- Closes the top of a small robot's chassis and ties its two side walls together.
- x runs rearward from the front drive axis, y from the middle plane.
- Walls: 8 mm thick, outer faces at y ±30, from x −19 to 194. M3 threads in their top edges at y ±26, x 1.5, 48.5, 82.5, 100 and 156.
- Posts 14.5 × 8 mm rise from the walls through the cover's plane, centred on x 66.75 and 186.75.
- Sixteen wires of 1.3 mm rise at x 57.5, y 0. Their largest plug is 7.6 × 2.5 mm.
- A battery holder above is screwed to two M3 threaded standoffs, body 4.2 mm, at x 105 and 150, y 0.
- Carries about 0.25 kg of cells and electronics. Height is scarce.
- Ten a year, used indoors.

Height is scarce, so the cover is 2 mm aluminium 5052-H32. A PETG plate would need about 6.5 mm for the same bending stiffness. The sheet also takes the clinch standoffs directly.

Laser cutting needs no tooling for ten pieces. The outline is 203 × 60 mm, notched round the posts with 0.4 mm of play. Behind the front edge of the rear posts it narrows to 43.2 mm and runs on between them to the end of the walls.

Ten 3.4 mm holes match the wall threads. The lead hole is 7 × 10 mm with 1 mm corners: the 7.6 mm plug passes along its longer side, one at a time. The edges are tumbled because the wires lie against them. The two 4.2 mm standoff holes are drilled in a jig, as their fit has to be closer than that of the screw holes.

The model, in FreeCAD:

```python
"""Cover."""

import FreeCAD as App
import Part
from FreeCAD import Vector

WHEELBASE = 120
LEFT, RIGHT = -1, 1
PLAY = 0.4  # between a printed face and a true one that slides, turns or is pushed into it
M3_CLEAR = 3.4
WALL_OUT, WALL_T = 30, 8
POST_X = 66.75
POST_L = 14.5
WALL_REAR = WHEELBASE + POST_X + POST_L / 2
WALL_MID = WALL_OUT - WALL_T / 2
COVER_FRONT, COVER_T = -9, 2
COVER_SCREW_X = (1.5, 48.5, 82.5)
LEAD_HOLE_X, LEAD_HOLE, LEAD_HOLE_R = 57.5, (7, 10), 1
DECK_SCREW_X = (100, 156)
CLINCH_D = 4.2
CELL_PITCH = 15
HOLDER_X = 127.5
HOLDER_SCREWS = (-1.5 * CELL_PITCH, 1.5 * CELL_PITCH)
COVER_HOLES = [(x, side * WALL_MID) for x in COVER_SCREW_X + DECK_SCREW_X for side in (LEFT, RIGHT)]
HOLDER_HOLES = [(HOLDER_X + x, 0) for x in HOLDER_SCREWS]


def cover_outline():
    """Anticlockwise from the front left corner, notched round the four posts."""
    inner, half = WALL_OUT - WALL_T - PLAY, POST_L / 2 + PLAY
    left = [(COVER_FRONT, -WALL_OUT), (POST_X - half, -WALL_OUT), (POST_X - half, -inner), (POST_X + half, -inner), (POST_X + half, -WALL_OUT),
            (WHEELBASE + POST_X - half, -WALL_OUT), (WHEELBASE + POST_X - half, -inner), (WALL_REAR, -inner)]
    return left + [(x, -y) for x, y in reversed(left)]


points = [Vector(x, y, 0) for x, y in cover_outline()]
cover = Part.Face(Part.makePolygon(points + points[:1])).extrude(Vector(0, 0, COVER_T))

length, width = LEAD_HOLE
lead_hole = Part.makeBox(length, width, COVER_T, Vector(LEAD_HOLE_X - length / 2, -width / 2, 0))
lead_hole = lead_hole.makeFillet(LEAD_HOLE_R, [e for e in lead_hole.Edges if e.BoundBox.ZLength > COVER_T / 2])

holes = [Part.makeCylinder(M3_CLEAR / 2, COVER_T, Vector(x, y, 0)) for x, y in COVER_HOLES]
holes += [Part.makeCylinder(CLINCH_D / 2, COVER_T, Vector(x, y, 0)) for x, y in HOLDER_HOLES]

result = cover.cut([lead_hole] + holes)
Part.show(result)
```
